- Carries a small disc magnet over a robot's wheel, on the steering axis, so that a fixed sensor above can read the steering angle.
- Datum: steering axis, z = 0 at the wheel axle's height; x along the axle, y to the rear.
- Supports: four guide rollers at x ±15.4, y ±10.8, inner rings 5.4 across, tops at z 14.6. At (15.4, -10.8) and (-15.4, 10.8) they are already held by M3 heads, 5.5 across, up to z 17.6. The other two stand loose on M3 threads that start at z 10.6 and run 9 deep; this piece must hold them down.
- Magnet: 6 x 2.5, top at z 33.3, centred within about 0.1 mm.
- Wheel: radius 25, 16.6 wide, turning below.
- Sensor's screw heads: down to z 33.4.
- A gear turns round the rollers, up to z 14.4.
- Negligible load; dry rooms; 40 a year.

The existing screw heads serve as locating pegs. Two posts have 5.6 mm sockets that drop over them and centre the bridge. Their mouths stop at z 15.4, above the roller, so they do not fix the height. The other two posts do that: they stand on the loose rollers' inner rings, with feet narrowed to 5.2 mm so that the outer rings turn freely. An M3 x 16 screw through each reaches 7.6 mm into the thread.

The deck is 2.8 mm thick with its top at z 32. That leaves 4.2 mm over the tyres and 1.4 under the sensor's screw heads. It is a rim with two diagonal ribs, 2.6 mm wide, crossing at a 13 mm hub. A recess there, 6.1 across and 1.2 deep, takes the magnet and puts its top at 33.3.

PETG is printed deck down, posts up. Under each screw seat, two stepped layers let the printer bridge the hole without support.

The model, in build123d:

```python
"""Magnet bridge. Holds the magnet over the wheel. Two posts centre it on the heads of roller screws; the other two are screwed down on their rollers' inner rings."""

from math import cos, radians, sin
from build123d import *

UP = (Align.CENTER, Align.CENTER, Align.MIN)
DOWN = (Align.CENTER, Align.CENTER, Align.MAX)
LAYER = 0.2
CLEAR = {3: 3.3, 4: 4.4, 5: 5.3}  # clearance holes
ROLLER_W = 4
ROLLER_R, ROLLER_ANGLE, ROLLER_Z = 18.75, 35, 12.6
SEAT_D = 5.2
BRIDGE_TOP, DECK_T, POST_D, POST_FOOT, RIB_W, BRIDGE_HUB_D = 32, 2.8, 9.4, 16.2, 2.6, 13
POST_BORE = 7
POST_SEAT, HEAD_SOCKET_D, HEAD_SOCKET_Z = 19, 5.6, (15.4, 17.8)  # two posts fit over the heads of roller screws
MAGNET_D = 6
MAGNET_SINK = 1.2


def polar(r, heading):
    return (r * sin(radians(heading)), -r * cos(radians(heading)))


def both_sides(points):
    return [(side * x, y) for x, y in points for side in (1, -1)]


ROLLER_XY = both_sides([polar(ROLLER_R, 90 - ROLLER_ANGLE), polar(ROLLER_R, 90 + ROLLER_ANGLE)])
BRIDGE_SCREW_XY, BRIDGE_SOCKET_XY = ROLLER_XY[1:3], ROLLER_XY[::3]  # the two diagonals


def at_height(points, z):
    return [(x, y, z) for x, y in points]


def turned(profile):
    """A solid of revolution about Z, from (radius, height) corners."""
    with BuildPart() as body:
        with BuildSketch(Plane.XZ):
            Polygon(*profile, align=None)
        revolve(axis=Axis.Z)
    return body.part


def bore(d, depth, lead=0.3):
    """The room of a hole that runs down from z = 0, with a lead-in."""
    return turned([(0, 0), (d / 2 + lead, 0), (d / 2, -lead), (d / 2, -depth), (0, -depth)])


def holes(points, z, d, depth, from_below=False):
    """The rooms of holes with a lead-in that start in the face at z."""
    return [Location((x, y, z), (180 * from_below, 0, 0)) * bore(d, depth) for x, y in points]


foot = ROLLER_Z + ROLLER_W / 2
span_x, span_y = (2 * v for v in ROLLER_XY[2])
with BuildPart() as bridge:
    with BuildSketch(Plane.XY.offset(BRIDGE_TOP)):
        RectangleRounded(span_x + POST_D, span_y + POST_D, POST_D / 2)
        Rectangle(span_x + POST_D - 2 * RIB_W, span_y + POST_D - 2 * RIB_W, mode=Mode.SUBTRACT)
        for way in (1, -1):
            Rectangle(2 * ROLLER_R, RIB_W, rotation=way * ROLLER_ANGLE)
        Circle(BRIDGE_HUB_D / 2)
    extrude(amount=-DECK_T)
    with Locations(BRIDGE_SCREW_XY):
        add(turned([(0, foot), (SEAT_D / 2, foot), (SEAT_D / 2 + POST_FOOT - foot, POST_FOOT), (POST_D / 2, POST_FOOT), (POST_D / 2, BRIDGE_TOP), (0, BRIDGE_TOP)]))
    mouth, floor = HEAD_SOCKET_Z
    with Locations(at_height(BRIDGE_SOCKET_XY, mouth)):
        Cylinder(POST_D / 2, BRIDGE_TOP - mouth, align=UP)
    add(holes(BRIDGE_SOCKET_XY, mouth, HEAD_SOCKET_D, floor - mouth, True), mode=Mode.SUBTRACT)
    with Locations(at_height(ROLLER_XY, BRIDGE_TOP)):
        CounterBoreHole(CLEAR[3] / 2, POST_BORE / 2, BRIDGE_TOP - POST_SEAT)
    chamfer(bridge.faces().sort_by(Axis.Z)[-1].outer_wire().edges(), 0.3)
    # Two layers under each screw's seat let the printer bridge it without support
    with BuildSketch(mode=Mode.PRIVATE) as slot:
        Rectangle(POST_BORE + 1, CLEAR[3] + 0.1)
        Circle(POST_BORE / 2, mode=Mode.INTERSECT)
    with BuildSketch(Plane.XY.offset(POST_SEAT)) as slots:
        with Locations(ROLLER_XY):
            add(slot.sketch)
    extrude(slots.sketch, -LAYER, mode=Mode.SUBTRACT)
    with Locations(at_height(ROLLER_XY, POST_SEAT)):
        Box(CLEAR[3] + 0.1, CLEAR[3] + 0.1, 2 * LAYER, align=DOWN, mode=Mode.SUBTRACT)
    add(holes([(0, 0)], BRIDGE_TOP, MAGNET_D + 0.1, MAGNET_SINK), mode=Mode.SUBTRACT)

result = bridge.part
```
